A transport robot's welded chassis hangs from this member, under its 12 mm deck. Datum: its middle; x across, y rearward, mm.

- Load: 19.6 kN spread by the deck, or 4.9 kN on each 21 mm lifting boss at (±302, ±471).
- Deck screws M6: (±80, ±448), (±240, ±448), (±288, ±278), (0, ±194), (0, ±435).
- Uprights below have tabs 40 long, 6 high. On 8 mm walls: x ±110, y −450, −60, 330, 500; x ±362, y −440, −300, 180, 430; (±180, ±571); (±236, 126), (±236, 389). On 12 mm walls: (±50, −280), (±322, −280), (±256, −170), (±256, 70).
- M8 stops: (±278, 0), (±278, −505). M20 x 1.5 dampers: (±283, 92).
- 80 mm scanners: (396, −618), (−396, 618); three M5 each, on a 96 circle's diagonals, outermost free.
- Plug clip: M5, (±8, 535).
- Access from above for cables.
- 100 a year.

Most of the chassis is located from this piece, so it is one flat S355 plate, laser-cut and tapped. The main rectangle is 732 x 1,150 mm, flush with the outer faces of the side and end walls.

At 10 mm it gives the M6 deck screws 8 mm of thread and stays flat enough to build the frame on. Slots of 40.5 mm, 0.5 wider than each wall, take the tabs and set the walls without a large fixture. Those for the side and end walls are open at the plate's edge, so these walls are clamped flush with it before they are tacked.

A solid rectangle would weigh 66 kg. Windows with 15 mm corners lighten it and let cables and hands through. They leave 40 mm webs over the inner lengthwise walls, which stiffen it. Tongues reach into the windows where a deck screw or the plug clip needs metal.

The two scanners lie outside the rectangle, so rounded ears run out to them at opposite corners. Each 21.3 mm boss hole leaves 0.15 mm all round for welding in place.

The model, in build123d:

```python
"""Top frame."""

import math
from functools import cache
from build123d import *

DECK_SCREWS = [(sx * x, sy * y) for x, y in ((80, 448), (240, 448), (288, 278)) for sx in (1, -1) for sy in (1, -1)] + [(0, sy * y) for y in (194, 435) for sy in (1, -1)]
MODULE_HOLES, MODULE_HOLE_D = [(sx * 302, sy * 471) for sx in (1, -1) for sy in (1, -1)], 22
FLANGE_Y, FLANGE_X, FLANGE_SCREWS, FLOOR_SCREW_Z, CEILING_SCREW_Z = 465, 240, (-30, 30), 158, 179
SIDE_SCREWS = [(y, 168) for y in (-270, -110, 110, 270)]
END_SCREW_X, END_SCREW_ZS = 126, (160, 177)
WALL, THICK, TOP_T = 8, 12, 10
CORE_X, CORE_Y, TUNNEL = 366, 575, 106  # outer faces of the frame, and half the battery tunnel
BAY_FRONT = 122
BAY_REAR = 385
CHEEK_X = 250
JOINT_TAB = 40
JOINT_PLAY = 0.5
EYE_BOSS_D = MODULE_HOLE_D - 1
TUNNEL_TABS = (-450, -60, 330, 500)
SIDE_TABS = (-440, -300, 180, 430)
END_TAB = 180
BAY_TAB = 236
PIVOT_TABS = (-322, -50, 50, 322)
CHEEK_TABS = (-170, 70)
MIDDLE_WINDOWS = ((-550, -465), (-420, -310), (-255, -212), (-150, 175), (212, 420), (465, 550))  # in the top frame: from y, to y
SIDE_WINDOWS = ((115, -552, -492), (105, -432, -310), (195, -400, -340), (105, -250, -90), (105, -60, 108), (195, 145, 372), (70, 420, 552), (170, 492, 552))  # width, from y, to y
TOP_WINDOWS = [(0, 180, *ys) for ys in MIDDLE_WINDOWS] + [(s * (130 + wide / 2), wide, *ys) for s in (1, -1) for wide, *ys in SIDE_WINDOWS]
DUCT_Z = 202
BATTERY_DUCT = (535, DUCT_Z)
WHEEL_D = 200
AXLE_Z = WHEEL_D / 2
PIVOT_Y = -280
PIN_D = 30
KEEPER_BITE = 5
KEEPER_W = 24
KEEPER_SCREWS = 40
KEEPER_Y = PIVOT_Y - PIN_D / 2 + KEEPER_BITE - KEEPER_W / 2
ARM_X = 268
ARM_T = 20
BUFFERS = {"Buffer": (0, 30, 5, 3), "Nose stop": (-505, 40, 10, -1.7)}
DAMPER_X = 283
DAMPER_Y = 92
DAMPER_D = 20
CASTER_HOLES = [(x, y) for x in (-63, 63) for y in (-40, 40)]
HUB_PCD = 108
RAIL_X = 70
RAIL_SCREW_YS = (-100, 100, 300, 530)
HANDLE_Z = 120
LATCH_X = 108
LATCH_Z = 82
LATCH_SCREWS = [(16, -13.5), (16, 13.5)]
PARK_Y = BATTERY_DUCT[0]
CLIP_W = 30
CLIP_SCREWS = [(-8, 0), (8, 0)]
BAR_SCREW_X = 124
SCANNER_AT = (396, 618)
SCANNER_D = 80
SCANNER_PCD = 96
SPEAKER_Z = 110
SPEAKER_PITCH = 53
BAY_WINDOW = (204, 222)
BAY_MID = (236, 257)
BAY_TRAY_SCREWS = [(x, y) for x in (-111, 111) for y in (-95, 0, 95)]
FRONT_WINDOW = (178, 348)
FRONT_MID = (0, -372)
FRONT_TRAY_SCREWS = [(x, y) for x in (-98, 98) for y in (-160, 0, 160)]
UNITS = {
    "Servo drive": ((44, 130, 100), [(0, -71), (0, 71)], [(0, y) for y in (-48, -32, -16, 16, 32, 48, 0)]),
    "Converter 24 V": ((40, 140, 90), [(0, -76), (0, 76)], [(0, y) for y in (-50, 20, 55)]),
    "Converter 12 V": ((80, 30, 70), [(-46, 0), (46, 0)], [(x, 0) for x in (-28, 8, 28)]),
    "Power relay": ((70, 28, 45), [(0, -20), (0, 20)], [(x, 0) for x in (-27, -9, 9, 27)]),
    "Charge relay": ((56, 36, 28), [(-34, 0), (34, 0)], [(x, 0) for x in (-18, 0, 18)]),
    "Supply diodes": ((56, 30, 28), [(-34, 0), (34, 0)], [(x, 0) for x in (-18, 0, 18)]),
    "Brake chopper": ((120, 70, 46), [(-66, 0), (66, 0)], [(x, 10) for x in (40, 16, -30)]),
    "Main fuse": ((30, 76, 30), [(0, -44), (0, 44)], [(0, y) for y in (-27, 27)]),
    "Drive fuses": ((40, 76, 30), [(0, -44), (0, 44)], [(0, -27), (10, 27), (-10, 27)]),
    "Auxiliary fuse": ((60, 76, 40), [(-36, 0), (36, 0)], [(x, y) for y in (-27, 27) for x in (18, 0, -18)]),
    "Minus post": ((32, 26, 30), [(-22, 0), (22, 0)], [(0, 0)]),
    "Precharge resistor": ((32, 18, 16), [(-22, 0), (22, 0)], [(x, 0) for x in (-9, 9)]),
    "Computer": ((170, 114, 58), [(x, y) for x in (-60, 60) for y in (-63, 63)], [(x, y) for y in (-40, 20) for x in range(-70, 71, 20)]),
    "Router": ((64, 78, 28), [(0, -45), (0, 45)], [(x, y) for y in (-22, 22, 0) for x in (-20, 0, 20)]),
    "Inertial sensor": ((22, 22, 14), [(-17, 0), (17, 0)], [(0, 0)]),
    "Safety controller": ((116, 84, 80), [], [(x, y) for y in (-28, 28, 0) for x in range(-48, 49, 12)]),
}
DRIVE_AT = (162, 226)
DIN_Y = -392
DIN_SCREW_X = 78
POWER_UNITS = [("Servo drive", -DRIVE_AT[0], DRIVE_AT[1]), ("Main fuse", -316, 314), ("Drive fuses", -316, 204), ("Minus post", -166, 350), ("Precharge resistor", -166, 318)]
SUPPLY_UNITS = [("Servo drive", *DRIVE_AT), ("Converter 24 V", 216, 236), ("Converter 12 V", 200, 348), ("Power relay", 295, 338)]
CONTROL_UNITS = [("Computer", 0, -270), ("Router", 48, -492), ("Inertial sensor", 64, -358)]
WALL_UNITS, WALL_UNIT_AT = ("Brake chopper", "Auxiliary fuse"), (266, 180)  # on the front wall of the left and the right bay
REAR_UNITS, REAR_UNIT_AT = ("Supply diodes", "Charge relay"), (235, 185)  # and on their rear walls
CONTACTOR_X = -243
CONTACTOR_YS = (186, 256, 326)
CONTACTOR_FEET = 34
GUARD_SCREWS = [(22, 35), (-22, -35)]
BOARD_EDGE = 4.5
FUSE_BOARD, FUSE_BOARD_AT = (76, 130), (292, 240)
LIGHT_BOARD, LIGHT_BOARD_AT = (84, 100), (-42, -492)


def mirrored(points):
    """A half outline with its other half, about x = 0."""
    return points + [(-p[0], *p[1:]) for p in points[::-1]]


def ring(pcd, count, start=0):
    return [(pcd / 2 * math.cos(math.radians(start + 360 * k / count)), pcd / 2 * math.sin(math.radians(start + 360 * k / count))) for k in range(count)]


def corners(size, edge):
    return [(sx * (size[0] / 2 - edge), sy * (size[1] / 2 - edge)) for sx in (-1, 1) for sy in (-1, 1)]


def holes(*sets):
    """Round holes as a sketch; each set is (diameter, centres)."""
    with BuildSketch(mode=Mode.PRIVATE) as rounds:
        for d, centres in sets:
            with Locations(*centres):
                Circle(d / 2)
    return rounds.sketch


SCANNER_LUGS = ring(SCANNER_PCD, 4, 45)[1:]
FLANGE_TAP_ZS = (FLOOR_SCREW_Z, CEILING_SCREW_Z)
END_TAPS = [(FLANGE_X + k, z) for k in FLANGE_SCREWS for z in FLANGE_TAP_ZS] + [(END_SCREW_X, z) for z in END_SCREW_ZS]
KEEPER_HOLES = [(KEEPER_Y, AXLE_Z + s * KEEPER_SCREWS / 2) for s in (1, -1)]
BUFFER_SPOTS = [(s * (ARM_X + ARM_T / 2), y) for s in (1, -1) for y, *_ in BUFFERS.values()]
SCANNER_SCREWS = [(s * (SCANNER_AT[0] + x), -s * (SCANNER_AT[1] + y)) for s in (1, -1) for x, y in SCANNER_LUGS]
RAIL_SCREWS = [(s * RAIL_X, y) for s in (1, -1) for y in RAIL_SCREW_YS]
TRAYS = [((s * BAY_MID[0], BAY_MID[1]), BAY_WINDOW, BAY_TRAY_SCREWS) for s in (1, -1)] + [(FRONT_MID, FRONT_WINDOW, FRONT_TRAY_SCREWS)]
SPEAKER_SCREWS = [(x, SPEAKER_Z + z) for x, z in corners((SPEAKER_PITCH, SPEAKER_PITCH), 0)]
HUB_SCREWS = ring(HUB_PCD, 4)


def unit_feet(units):
    return [(x + a, y + b) for name, x, y in units for a, b in UNITS[name][1]]


def board_holes(size, at):
    return [(at[0] + x, at[1] + y) for x, y in corners(size, BOARD_EDGE)]


def about(middle, spots):
    return [(x - middle[0], y - middle[1]) for x, y in spots]


CONTACTOR_SCREWS = [(CONTACTOR_X + s * CONTACTOR_FEET, y) for y in CONTACTOR_YS for s in (1, -1)]
GUARD_FEET = [(CONTACTOR_X + x, CONTACTOR_YS[1] + y) for x, y in GUARD_SCREWS]
DIN_SCREWS = [(s * DIN_SCREW_X, DIN_Y) for s in (1, -1)]
TAPS = {
    "top_frame": [(6, DECK_SCREWS), (8, BUFFER_SPOTS), (5, SCANNER_SCREWS + [(x, PARK_Y + y) for x, y in CLIP_SCREWS]), (DAMPER_D, mirrored([(DAMPER_X, DAMPER_Y)]))],
    "caster_seat": [(10, CASTER_HOLES)],
    "bottom_plate": [(5, RAIL_SCREWS + [(at[0] + x, at[1] + y) for at, _, screws in TRAYS for x, y in screws])],
    "side_plate": [(5, SIDE_SCREWS + [(s * (FLANGE_Y + k), z) for s in (1, -1) for k in FLANGE_SCREWS for z in FLANGE_TAP_ZS]), (6, KEEPER_HOLES)],
    "front_wall": [(5, mirrored(END_TAPS)), (3, SPEAKER_SCREWS)],
    "rear_wall": [(5, END_TAPS), (6, [(BAR_SCREW_X, HANDLE_Z)])],
    "latch": [(4, [(LATCH_X + x, LATCH_Z + z) for x, z in LATCH_SCREWS])],
    "bay_front_wall": [(4, unit_feet([(name, *WALL_UNIT_AT) for name in WALL_UNITS]))],
    "bay_rear_wall": [(4, unit_feet([(REAR_UNITS[0], *REAR_UNIT_AT)]))],
    "bogie_arm": [(8, [(x, AXLE_Z + z) for x, z in HUB_SCREWS])],
    "supply_tray": [(4, about(TRAYS[0][0], unit_feet(SUPPLY_UNITS))), (3, about(TRAYS[0][0], board_holes(FUSE_BOARD, FUSE_BOARD_AT)))],
    "power_tray": [(4, about(TRAYS[1][0], unit_feet(POWER_UNITS) + CONTACTOR_SCREWS + GUARD_FEET))],
    "control_tray": [(4, about(FRONT_MID, unit_feet(CONTROL_UNITS) + DIN_SCREWS)), (3, about(FRONT_MID, board_holes(LIGHT_BOARD, LIGHT_BOARD_AT)))],
}


@cache
def make_top_frame():
    slot, tunnel, side, end = JOINT_TAB + JOINT_PLAY, TUNNEL + WALL / 2, CORE_X - WALL / 2, CORE_Y - WALL / 2
    with BuildPart() as top:
        with BuildSketch():
            Rectangle(2 * CORE_X, 2 * CORE_Y)
            for x, wide, y0, y1 in TOP_WINDOWS:
                with Locations((x, (y0 + y1) / 2)):
                    RectangleRounded(wide, y1 - y0, 15, mode=Mode.SUBTRACT)
            for x, y in [p for p in DECK_SCREWS if abs(p[0]) > CHEEK_X]:  # tongues from the side rails
                with Locations(((x + math.copysign(CORE_X - 22, x)) / 2, y)):
                    SlotCenterToCenter(CORE_X - 22 - abs(x), 40)
            with Locations((0, PARK_Y + 5)):  # and one for the plug's clip
                RectangleRounded(CLIP_W + 14, 50, 6)
            for s in (1, -1):  # ears that the scanners hang from
                with Locations(Pos(s * SCANNER_AT[0], -s * SCANNER_AT[1]) * Rot(0, 0, -s * 90 + 35) * Pos(-SCANNER_D / 2, 0)):
                    SlotCenterToCenter(SCANNER_D, SCANNER_D)
                with Locations((s * SCANNER_AT[0], -s * SCANNER_AT[1])):
                    SlotCenterToCenter(SCANNER_PCD, 24, rotation=45)
            with Locations(*[(s * x, y) for s in (1, -1) for x, ys in ((tunnel, TUNNEL_TABS), (side, SIDE_TABS)) for y in ys]):
                Rectangle(WALL + JOINT_PLAY, slot, mode=Mode.SUBTRACT)
            with Locations(*[(s * x, y) for s in (1, -1) for x, y in ((END_TAB, end), (END_TAB, -end), (BAY_TAB, BAY_FRONT + WALL / 2), (BAY_TAB, BAY_REAR + WALL / 2))]):
                Rectangle(slot, WALL + JOINT_PLAY, mode=Mode.SUBTRACT)
            with Locations(*[(x, PIVOT_Y) for x in PIVOT_TABS]):
                Rectangle(slot, THICK + JOINT_PLAY, mode=Mode.SUBTRACT)
            with Locations(*[(s * (CHEEK_X + THICK / 2), y) for s in (1, -1) for y in CHEEK_TABS]):
                Rectangle(THICK + JOINT_PLAY, slot, mode=Mode.SUBTRACT)
            add(holes((EYE_BOSS_D + 0.3, MODULE_HOLES), *TAPS["top_frame"]), mode=Mode.SUBTRACT)
        extrude(amount=TOP_T)
    return top.part


result = make_top_frame()
```
